- Hinge pin of a drone's retracting leg.
- It passes through a plastic case, 19.0 mm over its outer faces, and a plastic lever 10 mm wide in the middle of it. All bores are 4.00 mm. The case supports the pin from 5.2 mm either side of the centre outward.
- One end shows at the front of the aircraft. The other takes a push-on clip for a 4 mm shaft, 0.3 thick, against the case.
- The surrounding shell leaves 1.7 mm beyond each face of the case.
- A hard landing puts about 300 N across the pin. The lever swings 76°, slowly, twice a flight.
- Outdoors, unlubricated. Fitted by hand from the front.
- Quantity: 40,000 a year.

A plain headed pin is enough, and 40,000 a year pays for cold heading, which wastes no metal. Brass C260 heads well, runs dry in plastic and doesn't rust where it shows.

The shank is 3.96 mm, so it has 0.04 mm of play in the 4.00 mm bores and goes in by hand. The head is 5.4 mm across and 0.8 mm thick, inside the 1.7 mm allowed. A small dimple marks its middle. At the far end the shank stands 1.5 mm out of the case, room for the clip to grip, and a 0.4 mm chamfer leads it through the bores.

At 300 N each side carries 150 N in shear, which is 12 MPa over the shank. Bending is the larger stress. With the load spread over the lever and the supports centred 7.35 mm out, it is 150 x (7.35 − 2.5) = 730 N mm, or about 120 MPa. Work-hardened brass bears that.

CAD program (CadQuery, mm):

```python
"""Leg pivot."""

import cadquery as cq

PIVOT_D = 3.96
CASE_HALF = 9.5

PIVOT_END = -CASE_HALF - 1.5
PIVOT_PROFILE = [(0, PIVOT_END), (PIVOT_D / 2 - 0.4, PIVOT_END), (PIVOT_D / 2, PIVOT_END + 0.42), (PIVOT_D / 2, CASE_HALF), (2.7, CASE_HALF),
                 (2.7, CASE_HALF + 0.5), (2.4, CASE_HALF + 0.8), (1.2, CASE_HALF + 0.8), (0, CASE_HALF - 0.4)]

pivot = cq.Workplane("XZ").polyline(PIVOT_PROFILE).close().revolve(360, (0, 0, 0), (0, 1, 0))

result = pivot
```
